- Job: join a crossbeam to a side beam in a drone chassis, and anchor the rotor arm's bracket, which is bolted through the side beam.
- Datum: side beam's inner face at the crossbeam's middle; u toward the side beam's end, z up from mid-height, as at the front. At the rear the same part is fitted turned over, so lift acts toward −z there.
- Crossbeam: 30 wide, 60 high, hollow, its end 6.5 mm from the face. Two 8 mm hollow dowels cross it 21 mm from the face, at z ±19.
- Six M5 bracket bolts arrive at (u, z): −27, 20; −27, −14; 4, 20; 25, 21; 44, 19; 21, −10.
- 5 mm dowels for beam and bracket: −27, 10 and 49, 10.
- Cable bush at 34, 2: 22 mm, with a barb that needs 23.
- Load: 343 N of lift at a rotor 588 mm outboard and 445 mm beyond the crossbeam.
- 4,000 a year, outdoors.

Everything this part does lies in one profile: a plate on the side beam and two legs astride the crossbeam. So it is a 6063-T6 extrusion, sawn to 56 mm to stay within the 60 mm beams, then drilled.

The plate is 6 mm thick. It fits the 6.5 mm in front of the crossbeam and gives each M5 bolt 7.5 turns of thread, so no nuts are needed inside the chassis. It is 90 mm long, to reach past both 5 mm dowels, which sit in reamed holes.

The legs are 3 mm thick and 30.2 mm apart, so the crossbeam slides in with 0.1 mm a side. They reach 33 mm, which leaves 8 mm of metal beyond the 8 mm dowel holes. Those are reamed through both legs in line, as they locate the crossbeam.

CAD program (CadQuery, mm):

```python
"""Corner cleat right."""

import cadquery as cq

BEAM_W = 30
BEAM_Z = 501
FRAME_X = 205
INNER_X = FRAME_X - BEAM_W
CROSS_Y = 243
CLEAT_T, CLEAT_LEG, CLEAT_REACH, CLEAT_Y = 6, 3, 33, (209, 299)
CLEAT_BOLTS = ((154, BEAM_Z - 19), (154, BEAM_Z + 19))  # x, z
BRACKET_BOLTS = ((216, 20), (216, -14), (247, 20), (268, 21), (287, 19), (264, -10))  # y, and z from the beam's middle, at the front
BRACKET_DOWELS = ((216, 10), (292, 10))
BRACKET_BOLT_D = 5
DOWEL_D = 5
SLEEVE_D = 8
CABLE_WAY, CABLE_WAY_D, BARB_ROOM = (277, 2), 22, 1  # the cleat's hole is larger, for the bush's barb

CLEAT_H = 56


def cleat_section(side):
    """A plate against the side beam and two legs astride the crossbeam, as at the front; the origin lies on the side beam's inner face, at the crossbeam's middle, and y runs away from the side beam's end, so y = -u."""
    gap = BEAM_W / 2 + 0.1
    ends = [CROSS_Y - y for y in CLEAT_Y]
    outline = [(0, ends[0]), (CLEAT_T, ends[0])]
    for y0, y1 in ((gap + CLEAT_LEG, gap), (-gap, -gap - CLEAT_LEG)):
        outline += [(CLEAT_T, y0), (CLEAT_REACH, y0), (CLEAT_REACH, y1), (CLEAT_T, y1)]
    return [(-side * x, y) for x, y in (*outline, (CLEAT_T, ends[1]), (0, ends[1]))]


side = 1

part = cq.Workplane("XY").polyline(cleat_section(side)).close().extrude(CLEAT_H / 2, both=True)

# holes through the plate
for d, places in (
    (BRACKET_BOLT_D, BRACKET_BOLTS),
    (DOWEL_D, BRACKET_DOWELS),
    (CABLE_WAY_D + BARB_ROOM, [CABLE_WAY]),
):
    tools = (
        cq.Workplane("YZ")
        .pushPoints([(CROSS_Y - y, z) for y, z in places])
        .circle(d / 2)
        .extrude(-side * CLEAT_T)
    )
    part = part.cut(tools)

# sleeve holes through both legs
sleeves = (
    cq.Workplane("XZ")
    .pushPoints([(side * (x - INNER_X), z - BEAM_Z) for x, z in CLEAT_BOLTS])
    .circle(SLEEVE_D / 2)
    .extrude(BEAM_W, both=True)
)

result = part.cut(sleeves)
```
